We need the fixed upright shaft round which a yarn winder's arm turns, at up to 190 rpm. Heights are in mm from the shaft's lower end.

The lower end is held in a steel socket with a reamed bore of 7.97, from 0 to 19. A ball bearing of 8 bore and 5 width runs at 41.5 to 46.5. It must also slide freely along the shaft, 3 down and 10 up. At 77.5 a loose sleeve, 6.1 bore and 21 long, has to stand square on the shaft. The arm's second bearing, of the same size, runs on this sleeve at 82.5 to 87.5 and slides with the first. A cone with an M6 thread, 12 deep, is screwed down on the sleeve's top at 98.5 and clamps it.

The worst load is a 20 N sideways knock on the arm's spindle, 294 above the lower end. The shaft must not take a set. It works in house air, with grease and lint, and its surface must stay smooth. 3,000 a year.

The knock sets the diameter. Where the shaft leaves the socket, the moment is 20 × (294 − 19) = 5,500 N·mm, which gives 111 MPa at 7.95 mm. C45 carries more than three times that, so I turn the shaft from C45 bar, grind it and nickel-plate it.

The lowest 19 mm is 8 mm across and knurled, to press into the 7.97 mm bore. Above it the journal is 7.95 mm, so that the bearing still slides after plating.

At 77.5 mm the shaft steps down to a 6 mm stem, and the ledge carries the sleeve. A relief 2 mm wide and 5.4 mm across lies at the stem's root; it leaves no corner radius to hold the sleeve off the ledge. The knock presses the upper bearing on the sleeve with 20 × (294 − 44) / 41 = 122 N, 7.5 mm above the ledge. If the stem alone takes this, its relief sees 915 N·mm, or 59 MPa; with the arm lifted by 10 mm it sees 2,135 N·mm, or 138 MPa. C45 carries more than twice that. The stem ends at 108.5 mm, which puts 10 mm of it into the cone's thread and leaves 2 mm before the thread runs out. Both ends are chamfered to lead in.

CAD program (FreeCAD, mm):

```python
"""Main shaft."""

import FreeCAD as App
import Part
from FreeCAD import Vector

B688 = (8, 16, 5, 10.6)
M6 = 6
RELIEF_W = 2
INSERT_FLANGE_T = 1
PAD_T = 2
JOURNAL = 7.95  # slides in the 8 mm bore of the bearings after plating
EDGE = 0.5  # broken edges and lead-ins
ROOM = 0.5  # from the pads' top up to the shaft's lower end
SHAFT_D = 8
SOCKET_H = 19
STEM_IN_CONE = 10
UNDERCUT = 0.3
CONE_Z = 102
SOCKET_Z, INSERT_Z = PAD_T + ROOM, CONE_Z - INSERT_FLANGE_T
ARM_T = 22
ARM_Z = 70
BEARING_SINK = 2
UPPER_BEARING_Z = ARM_Z + ARM_T - BEARING_SINK - B688[2]
SLEEVE_COLLAR_T = 2
SAG = 3
SLEEVE_Z = UPPER_BEARING_Z - SAG - SLEEVE_COLLAR_T
SHAFT_STEP, SHAFT_L = SLEEVE_Z - SOCKET_Z, INSERT_Z + STEM_IN_CONE - SOCKET_Z

# radius and height of each corner
profile = [
    (0, 0),
    (SHAFT_D / 2 - EDGE, 0),
    (SHAFT_D / 2, EDGE),
    (SHAFT_D / 2, SOCKET_H),  # knurled
    (JOURNAL / 2, SOCKET_H),
    (JOURNAL / 2, SHAFT_STEP - UNDERCUT),
    (JOURNAL / 2 - UNDERCUT, SHAFT_STEP),
    (M6 / 2 - UNDERCUT, SHAFT_STEP),
    (M6 / 2 - UNDERCUT, SHAFT_STEP + RELIEF_W),
    (M6 / 2, SHAFT_STEP + RELIEF_W),
    (M6 / 2, SHAFT_L - EDGE),
    (M6 / 2 - EDGE, SHAFT_L),
    (0, SHAFT_L),
    (0, 0),
]
section = Part.Face(Part.makePolygon([Vector(r, 0, z) for r, z in profile]))
shaft = section.revolve(Vector(0, 0, 0), Vector(0, 0, 1), 360)

result = shaft
Part.show(result)
```
